- One of two columns that hold a beam on which a dispensing head runs. 200 a year.
- Datum: x outward from the column's inner face, y rearward from the front cover's face, z from the bench.
- Foot: from z 34.5; M8 bolts at y 20 and 110, z 52 and 82; 6 mm dowels at z 67.
- Beam end: M6 bolts at (y 35.5; z 419.5, 481.5) and (66.5; 401, 500); 6 mm dowels at (49.5; 401, 500). Beam bolts need play for squaring; the dowel holes at this end are then reamed through column and beam together.
- Covers: front sheet to y 1.5, rear sheet from y 128.5, side at x 38.5, top at z 508.5 with a 24.5 inner corner. All are fixed to the column, by M4 screws at x 10: front at z 330; rear at z 70, 280 and 497; side from below, at y 45 and 85. Four spacers, 18 long with M4 studs, back the side at y 9 and 121, z 200 and 370.
- Leads leave the base at y 36 to 94, z 104 to 148, rise outside the column and enter the beam's rear near y 97, z 440. Rubber trim round the base's opening stands 1 mm out toward the column and reaches 3.5 mm past the opening's edge. A home switch's 3 mm lead passes the left column at y 24, z 500; the right one is its mirror image.
- The head pushes the pair sideways with 52 N at z 450; sway under 0.05 mm. Keep it light.

Sideways stiffness sets the section, because the push acts across the column's thin direction. I mill it from 20 mm 6061 plate with a pocket, 98 x 289, that leaves a 6 mm web between 14.5 mm edge ribs. That section has 35,400 mm⁴. Over the 319 mm between bolts, with both ends taken as fixed, the pair gives 1,800 N/mm, so 52 N sways it 0.03 mm. The pocket saves about 1 kg.

The plate stays full thickness at both bolted ends. M6 bolts pass through 6.6 mm holes, which gives 0.3 mm each way to square the beam before it is dowelled.

A window in the web lets the leads out of the base, and the pocket gives them room to turn up. A second window, 34 x 70, takes them in behind the beam.

The edges carry M4 threads for front and rear sheets, the foot for the side cover. At z 507 the top just clears the cover's round corner.

CAD program (CadQuery, mm):

```python
"""Right column. Its inner face lies on x = 0."""

import math
import cadquery as cq

T = 1.5  # sheet of the covers
BASE_Z = 33  # underside of shell and floor
FLOOR_Z = BASE_Z + T
CROSS_Y = (-387, 20, 110)
CROSS_BOLT_Z = (52, 82)
BED_HALF = 58
BED_TOP = 2
DOWEL_GRIP = 0.02
STOP = (10, 92, 25)
BRIDGE_Z = 510
BRIDGE_DEEP = 130
X_SEAT_Y, BEAM_Z = T + BED_TOP + STOP[2], BRIDGE_Z - T - BED_HALF
COLUMN_T, COLUMN_TOP = 20, 507
COLUMN_POCKET, COLUMN_WEB = (16, 114, 96, 385), 6
COLUMN_WINDOW = (32, 98, 100, 152)
SPACERS = [(y, z) for y in (9, 121) for z in (200, 370)]
HIGH_WINDOW = (80, 114, 420, 490)
HOME_HOLE = (24, 500)
BEAM_BOLTS = [(s * y, z) for s in (-1, 1) for y, z in ((31, -7), (49.5, -38))]
BEAM_DOWELS, COLUMN_DOWELS, BIG_DOWEL = [(s * 49.5, -21) for s in (-1, 1)], [(y, 67) for y in CROSS_Y[1:]], (6, 32)
FRONT_SCREW_Z, BACK_SCREW_Z = 330, (70, 280, 497)
COVER_FOOT_Y = (45, 85)
PITCH = {3: 0.5, 4: 0.7, 5: 0.8, 6: 1, 8: 1.25, 10: 1.5}
CORE = {3: 2.5, 4: 3.3, 5: 4.2, 6: 5, 8: 6.8, 10: 8.5}
CLEAR = {3: 3.4, 4: 4.5, 5: 5.5, 6: 6.6, 8: 9, 10: 11}
POINT = math.tan(math.radians(20))  # a 140 degree drill's point, per unit of radius
LEAD_IN = 0.5


def tap(face, points, size, depth):
    """Cutters for blind threads, drilled three pitches deeper."""
    r, floor = CORE[size] / 2, depth + 3 * PITCH[size]
    profile = [(0, 0), (size / 2, 0), (size / 2, -depth), (r, -depth), (r, -floor), (0, -floor - r * POINT)]
    cutter = cq.Workplane("XZ").polyline(profile).close().revolve(360, (0, 0, 0), (0, 1, 0)).val()
    return face.pushPoints(points).eachpoint(lambda loc: cutter.moved(loc), True)


def window(level, y0, y1, z0, z1, r):
    """A cutter with rounded corners, from x = level outward."""
    return (
        cq.Workplane("YZ", origin=(level, (y0 + y1) / 2, (z0 + z1) / 2))
        .rect(y1 - y0, z1 - z0)
        .extrude(COLUMN_T)
        .edges("|X")
        .fillet(r)
    )


COLUMN_BOLTS = [(y, z) for y in CROSS_Y[1:] for z in CROSS_BOLT_Z]
BEAM_BOLT_SPOTS, BEAM_DOWEL_SPOTS = [[(X_SEAT_Y - z, BEAM_Z + y) for y, z in points] for points in (BEAM_BOLTS, BEAM_DOWELS)]

mid = COLUMN_T / 2
outside = cq.Workplane("YZ", origin=(COLUMN_T, 0, 0))
front = cq.Workplane("XZ", origin=(0, T, 0))
back = cq.Workplane("ZX", origin=(0, BRIDGE_DEEP - T, 0))
foot = cq.Workplane("YX", origin=(0, 0, FLOOR_Z))
dowel_hole = BIG_DOWEL[0] - DOWEL_GRIP

column = (
    cq.Workplane("XY", origin=(0, T, FLOOR_Z))
    .box(COLUMN_T, BRIDGE_DEEP - 2 * T, COLUMN_TOP - FLOOR_Z, centered=False)
    .cut(window(COLUMN_WEB, *COLUMN_POCKET, 12))
    .cut(window(0, *COLUMN_WINDOW, 7))
    .cut(window(0, *HIGH_WINDOW, 7))
    .copyWorkplane(outside)
    .pushPoints(COLUMN_BOLTS)
    .hole(CLEAR[8])
    .copyWorkplane(outside)
    .pushPoints(BEAM_BOLT_SPOTS + [HOME_HOLE])
    .hole(CLEAR[6])
    .copyWorkplane(outside)
    .pushPoints(COLUMN_DOWELS + BEAM_DOWEL_SPOTS)
    .cskHole(dowel_hole, dowel_hole + 2 * LEAD_IN, 90)
    .cut(tap(outside, SPACERS, 4, 9.5))
    .cut(tap(front, [(mid, FRONT_SCREW_Z)], 4, 8))
    .cut(tap(back, [(z, mid) for z in BACK_SCREW_Z], 4, 8))
    .cut(tap(foot, [(y, mid) for y in COVER_FOOT_Y], 4, 8))
)

result = column
```
